- Function: carries the payload of a screw slide, joins the guide block to the lead nut, and lands on the end plates.
- Datum: the screw's axis and the block's mid-length.
- Guide block below: top face 6.0 mm under the axis, 20 mm wide, 30.2 mm long over its end screws. Four M3 threads, 3 mm deep in holes 3.8 mm deep, 15 mm across by 10 mm along, fastened from above.
- Lead nut, put in from the motor end: body 8.45 mm diameter, 12 mm long overall. Flange 22 mm diameter with flats 10 mm apart (top and bottom), 2.5 mm thick. Two M2.5 screws at ±7.5 mm across reach 3.55 mm past the flange. The nut must not stand out.
- Payload: four M3 screws on a 20 mm square, on top.
- The end plates are 135 mm apart and the stroke is 100 mm, so the length stays under 35 mm. The width stays under 35 mm.
- Loads: 2.5 kg flat; 39 N along the travel.
- 5,000 a year.

The guide block, the nut and the payload sit on three different sides of this piece, so I mill it from 6061 bar in three set-ups. It is 29.5 mm wide and 31.5 mm long: longer than the guide block with its screw heads, so the carriage meets the end plates first, and short enough to leave 1.75 mm at each end of the stroke.

The nut's body sits in an 8.5 mm bore. Its flange lies flush in a recess 2.5 mm deep with 0.2 mm of play. The flats matter there: between recess and underside only 0.9 mm remains.

The table is 8.5 mm above the axis. Counterbores 3.3 mm deep hide the four block screws and end 0.95 mm above the top of the nut's bore. An M3 x 14 screw then gets 2.8 mm of the block's 3 mm of thread. It is short, but it does not bottom: a screw 0.35 mm over length, which ISO 4762 allows, passes the thread with its chamfered point alone and ends 0.65 mm above the floor of the hole.

The nut's tapped holes are drilled only 5.5 mm deep, because the block screws cross just beyond them. The payload threads are 5.5 mm deep.

CAD program (CadQuery, mm):

```python
"""Carriage. Sits on an MGN9C block: four M3 at 15 x 10. The nut's flange lies sunk in the end toward the motor.

The screw's axis is z, and z = 0 is the block's mid-length. Up, where the table looks, is -y; the motor end is toward -z.
"""

from math import radians, sqrt, tan
import cadquery as cq

M3 = 3
M3_DRILL = 2.5
M3_CLEAR = 3.4
M25 = 2.5
M25_DRILL = 2.05
DRILL_POINT, TAP_CHAMFER = 140, 0.15
EDGE, CORNER_R = 0.2, 0.4  # edge break and corners of the anodised pieces
LEAD_IN = 0.3  # chamfer of seats and spigots
WIDTH = 29.5
PLATE_EDGE_Y = 21.5  # screw axis to the lower edge of both plates
SOLE = 0.3  # the slide's base reaches this far below the plates
AXIS_HEIGHT = PLATE_EDGE_Y + SOLE  # screw axis to the base's underside
FLOOR = 6 + SOLE
FLOOR_Y = AXIS_HEIGHT - FLOOR
RAIL_GROOVE_DEPTH = 0.5
BLOCK_ABOVE_SEAT = 10
BLOCK_HOLES_ACROSS = 15
BLOCK_HOLES_ALONG = 10
RAIL_SEAT_Y = FLOOR_Y + RAIL_GROOVE_DEPTH
BLOCK_TOP_Y = RAIL_SEAT_Y - BLOCK_ABOVE_SEAT
CARRIAGE_L, TABLE_Y = 31.5, -8.5
CARRIAGE_BORE_D = 6.5
CARRIAGE_BORE_DEPTH = 3.3
PAYLOAD_SQUARE, PAYLOAD_THREAD_DEPTH, PAYLOAD_DRILL_DEPTH = 20, 5.5, 7
NUT_BORE_D = 8.5
FLANGE_D, FLANGE_FLATS, FLANGE_T, FLANGE_CORNER_R = 22, 10, 2.5, 1.6
FLANGE_PLAY = 0.2
NUT_SCREW_SPACING = 15
NUT_THREAD_DEPTH = 4.3
NUT_DRILL_DEPTH = 5.5
NUT_HOLES = [(x * NUT_SCREW_SPACING / 2, 0) for x in (-1, 1)]
CORNERS = ((-1, -1), (1, -1), (1, 1), (-1, 1))
BLOCK_HOLES = [(x * BLOCK_HOLES_ACROSS / 2, z * BLOCK_HOLES_ALONG / 2) for x, z in CORNERS]
PAYLOAD_HOLES = [(x * PAYLOAD_SQUARE / 2, z * PAYLOAD_SQUARE / 2) for x, z in CORNERS]


def facing_table(y):
    """The plane at y that looks the way the table does; its axes are x and z."""
    return cq.Workplane("XZ", origin=(0, y, 0))


def facing_motor(z):
    """The plane at z that looks toward the motor; its axes are -x and y."""
    return cq.Workplane(cq.Plane(origin=(0, 0, z), xDir=(-1, 0, 0), normal=(0, 0, -1)))


def turned(outline):
    """A solid of revolution about z, from (radius, z) corners."""
    return cq.Workplane("XZ").polyline(outline).close().revolve(360, (0, 0, 0), (0, 1, 0))


def tapped_hole(thread, drill, thread_depth, drill_depth):
    """A blind tapped hole below z = 0, with its chamfer and the drill's point."""
    point = drill / 2 / tan(radians(DRILL_POINT / 2))
    return turned([(0, 0), (thread / 2 + TAP_CHAMFER, 0), (thread / 2, -TAP_CHAMFER), (thread / 2, -thread_depth),
                   (drill / 2, -thread_depth), (drill / 2, -drill_depth), (0, -drill_depth - point)])


def flange(z, play=0):
    """The nut's flange, from z toward +z."""
    r, y = (FLANGE_D + play) / 2, (FLANGE_FLATS + play) / 2
    x = sqrt(r**2 - y**2)
    return (
        cq.Workplane("XY", origin=(0, 0, z))
        .moveTo(x, -y)
        .threePointArc((r, 0), (x, y))
        .lineTo(-x, y)
        .threePointArc((-r, 0), (-x, -y))
        .close()
        .extrude(FLANGE_T)
        .edges("|Z")
        .fillet(FLANGE_CORNER_R + play / 2)
    )


end, bore_r = CARRIAGE_L / 2, NUT_BORE_D / 2
nut_bore = turned([(0, FLANGE_T - end), (bore_r + LEAD_IN, FLANGE_T - end), (bore_r, FLANGE_T - end + LEAD_IN),
                   (bore_r, end), (0, end)])
nut_hole = tapped_hole(M25, M25_DRILL, NUT_THREAD_DEPTH, NUT_DRILL_DEPTH).val()
payload_hole = tapped_hole(M3, M3_DRILL, PAYLOAD_THREAD_DEPTH, PAYLOAD_DRILL_DEPTH).val()

carriage = (
    facing_table(TABLE_Y)
    .rect(WIDTH, CARRIAGE_L)
    .extrude(-(BLOCK_TOP_Y - TABLE_Y))
    .edges("|Y")
    .fillet(CORNER_R)
    .faces("<Y or >Y")
    .edges()
    .chamfer(EDGE)
    .cut(flange(-end, FLANGE_PLAY))
    .cut(nut_bore)
    .cut(facing_motor(FLANGE_T - end).pushPoints(NUT_HOLES).eachpoint(lambda loc: nut_hole.moved(loc), True))
    .copyWorkplane(facing_table(TABLE_Y))
    .pushPoints(BLOCK_HOLES)
    .cboreHole(M3_CLEAR, CARRIAGE_BORE_D, CARRIAGE_BORE_DEPTH)
    .cut(facing_table(TABLE_Y).pushPoints(PAYLOAD_HOLES).eachpoint(lambda loc: payload_hole.moved(loc), True))
)

result = carriage
```
